Background: the winch of a ceiling hoist hangs from its trolley through this part, and is weighed on the way. Positions are in mm from the centre of the top face; x runs across the rail, y along it.

- The trolley's plate lies on top. Four M6 screws come down from above at x ±27, y ±28 and need threads here.
- The winch has two side plates, whose outer faces lie at y ±46. It pivots on a 10 mm pin at x −78, 21 below the top face.
- A load cell hangs below at x 78, y 0, on an M8 screw from above.
- A second 10 mm pin, at x 56 and 21 below, catches the winch if the cell breaks.
- Pivot and cell each pull down with 1.05 kN, 1.55 kN at proof.
- The cover is held by M4 screws at x ±62, y ±28.
- Gears turn underneath, up to 11.5 below the top face.
- 500 a year, indoors.

The pins need support outside both winch plates, and the top needs a flat seat. A channel gives both: one piece of 5 mm S355, laser-cut, bent twice and zinc plated. It is 180 mm long, and its legs stand 94 mm apart inside, 1 mm clear of each plate.

The legs also carry the bending. Pivot and cell pull 51 mm outside the mounting screws, so the section there takes 1.05 kN × 51 mm = 54 N m. With 33 mm deep legs that is about 21 MPa. A flat strip with the same holes would see some 220 MPa, and at proof come close to yield.

The top is loaded harder at the cell's screw, where it spans the 94 mm between the legs. Taken as simply supported, it carries 1.05 kN × 94 mm / 4 = 25 N m there, on the 33 mm of sheet that the slot and the screw hole leave. That is about 180 MPa, and 265 MPa at proof, still below the yield of 355 MPa.

At 5 mm the top stays well clear of the gears. It is too thin for good M6 threads, so 8.7 mm holes take self-clinching nuts; the lightly loaded M4 threads are cut in the sheet. S355 can be harder than the 150 HB or so that ordinary steel clinch nuts bite into, so the nuts must be the hardened type for stainless sheet. The pin holes are reamed in line after bending, because the bends would shift them.

The part in CadQuery (millimetres):

```python
"""Yoke. The winch pivots in it on one side, and hangs from the load cell on the other."""

import cadquery as cq

MOUNT_SCREWS = (54, 56)
UPPER_SCREWS = (124, 56)
YOKE_T, YOKE_L, YOKE_Y, YOKE_Z0, YOKE_Z1 = 5, 180, 47, 139, 172
PIN_D, PIN_Z, PIVOT_X, SAFETY_X = 10, 151, -78, 56
CELL_X = -PIVOT_X
CLEAR = {3: 3.4, 4: 4.5, 5: 5.5, 6: 6.6, 8: 9, 10: 11}


def block(width, height, radius):
    """A block as long as the yoke, standing on its lower edge, with its long top edges rounded."""
    return (
        cq.Workplane("XY", origin=(0, 0, YOKE_Z0 - YOKE_Z1))
        .box(YOKE_L, width, height, centered=(True, True, False))
        .edges("|X and >Z")
        .fillet(radius)
    )


bend = 1.5 * YOKE_T
height = YOKE_Z1 - YOKE_Z0
pins = (
    cq.Workplane("XZ")
    .pushPoints([(x, PIN_Z - YOKE_Z1) for x in (PIVOT_X, SAFETY_X)])
    .circle(PIN_D / 2)
    .extrude(2 * YOKE_Y, both=True)
)

result = (
    block(2 * (YOKE_Y + YOKE_T), height, bend + YOKE_T / 2)
    .cut(block(2 * YOKE_Y, height - YOKE_T, bend - YOKE_T / 2))
    .faces(">Z")
    .workplane(origin=(0, 0, 0))
    .rarray(*MOUNT_SCREWS, 2, 2)
    .hole(8.7)
    .rarray(*UPPER_SCREWS, 2, 2)
    .hole(4)
    .pushPoints([(CELL_X, 0)])
    .hole(CLEAR[8])
    .pushPoints([(0, 0)])
    .slot2D(96, 28)
    .cutBlind(-YOKE_T)
    .cut(pins)
)
```
